Fans on a robot's electrical plate move air into the base below, and this cover stops the air from returning past the plate's edge. From the robot's centre, the opening in the 8 mm roof plate reaches x = ±240 and y = 254 mm, while the electrical plate ends at y = 148. The roof has M4 threads at (±248, 158), (±248, 270) and (0, 270). Frame pads begin at x = ±260, and a frame rail crosses from y = 180 to 220, 8 mm above the roof. The cover carries no load but slight air pressure, indoors and dry. Yearly need: 160. It should come out with the frame in place.

This is a flat lid for a strip of opening, so a laser-cut rectangle of 1.5 mm 5052 aluminium is enough, with no bends.

It spans x = ±256 mm, which laps the roof by 16 mm at each end and stays 4 mm from the frame pads. Across, it runs from 148.2 to 278 mm. That leaves a 0.2 mm slit beside the electrical plate and a 24 mm lap at the outer edge.

Five 4.5 mm holes match the roof's threads. None lies under the rail, so a driver reaches them all. At 1.5 mm thick, the sheet has 6.5 mm of room under the rail and slides out sideways once its screws are removed. The corners are rounded to R2.

CAD program (build123d, mm):

```python
"""Well cover, in its place on the robot: x and y run from the robot's centre, z from the floor."""

from build123d import *

SKIN = 1.5  # the cover's sheet
PLATE = 8  # all steel plate
ROOF_Z = 384  # underside of the base's top plate
ROOF_TOP = ROOF_Z + PLATE
TRAY = (940, 296)  # electrical plate
WELL_COVER = (256, 278)  # half length and outer edge: with the electrical plate and a second cover, turned half round, it leaves the fans as the only way into the base
WELL_COVER_SCREWS = [(-248, 158), (-248, 270), (0, 270), (248, 270), (248, 158)]
DOWN = (Align.CENTER, Align.CENTER, Align.MAX)
CLEAR = {2: 2.4, 3: 3.4, 4: 4.5, 5: 5.5, 6: 6.6, 8: 9, 10: 11}


def pierce(places, d, depth):
    """Round openings that are cut, cast or printed with the piece."""
    with Locations(*[p * Pos(0, 0, 1) for p in places]):
        Cylinder(d / 2, depth + 1, align=DOWN, mode=Mode.SUBTRACT)


def prism(points, plane, amount, corners=0, mode=Mode.ADD):
    with BuildSketch(plane) as outline:
        Polygon(*points, align=None)
        if corners:
            fillet(outline.vertices(), corners)
    extrude(outline.sketch, amount, dir=plane.z_dir, mode=mode)


def block(x, y, z, corner=0, mode=Mode.ADD):
    prism([(x[0], y[0]), (x[1], y[0]), (x[1], y[1]), (x[0], y[1])], Plane.XY.offset(z[0]), z[1] - z[0], corner, mode)


def both(half):
    return (-half, half)


def well_cover_screws(z):
    return [Pos(*p, z) for p in WELL_COVER_SCREWS]


with BuildPart() as cover:
    block(both(WELL_COVER[0]), (TRAY[1] / 2 + 0.2, WELL_COVER[1]), (ROOF_TOP, ROOF_TOP + SKIN), 2)
    pierce(well_cover_screws(ROOF_TOP + SKIN), CLEAR[4], SKIN)

result = cover.part
```
